Red, green and blue LEDs sit side by side in a microscope lamp. Seen from the specimen they must look like one even source.

- The part lies in the mouth of an aluminium heat sink. The recess is 32 × 40 mm with 3.5 mm corners, 2.2 mm deep.
- Behind it is a 32 × 32 mm pocket with the LEDs, so the part rests only on a 4 mm ledge at each end. An 8 mm slot for the LEDs' lead cuts through the middle of one ledge.
- A flat metal stand closes the mouth, but for a round 32 mm hole that lets the light out. It mustn't press on the part.
- A collector lens in front has its focus at this part.
- The lamp takes under 1.5 W. Allow for 40 °C of warming.
- There is no load but its own weight.
- 120 a year.

The three colours leave from different spots, so clear glass would show the specimen three sources. A dense opal sheet scatters them, and its surface becomes the one source that the collector sees.

Opal acrylic comes as 2 mm sheet and is laser cut in one pass, with no further work. The recess is 2.2 mm deep, but cast sheet can be as thick as 2.6 mm, and extruded sheet, at ±10%, 2.2 mm. So the part is cut from extruded sheet that measures 2.1 mm at most. That leaves 0.1 mm for the silicone under it, and the stand doesn't press on it.

The outline is 31.6 × 39.6 mm, with 3.5 mm corners like the recess. That leaves 0.2 mm on each side. Over 40 °C the longer side grows by 39.6 × 0.00007 × 40 = 0.11 mm, less than the 0.4 mm there is. It has no holes: a little silicone on the two ledges, clear of the slot, holds it and gives way as it grows. Before the silicone sets, the part is pressed down until it lies below the mouth all round.

The part in CadQuery (millimetres):

```python
"""Diffuser. Dense opal sheet at the collector's focus. It is the one source that the specimen sees, so red, green and blue fill the same cone."""

import cadquery as cq

DIFFUSER_SIZE = (31.6, 39.6)
DIFFUSER_T = 2

diffuser = (
    cq.Workplane("XY")
    .rect(*DIFFUSER_SIZE)
    .extrude(DIFFUSER_T)
    .edges("|Z")
    .fillet(3.5)
)

result = diffuser
```
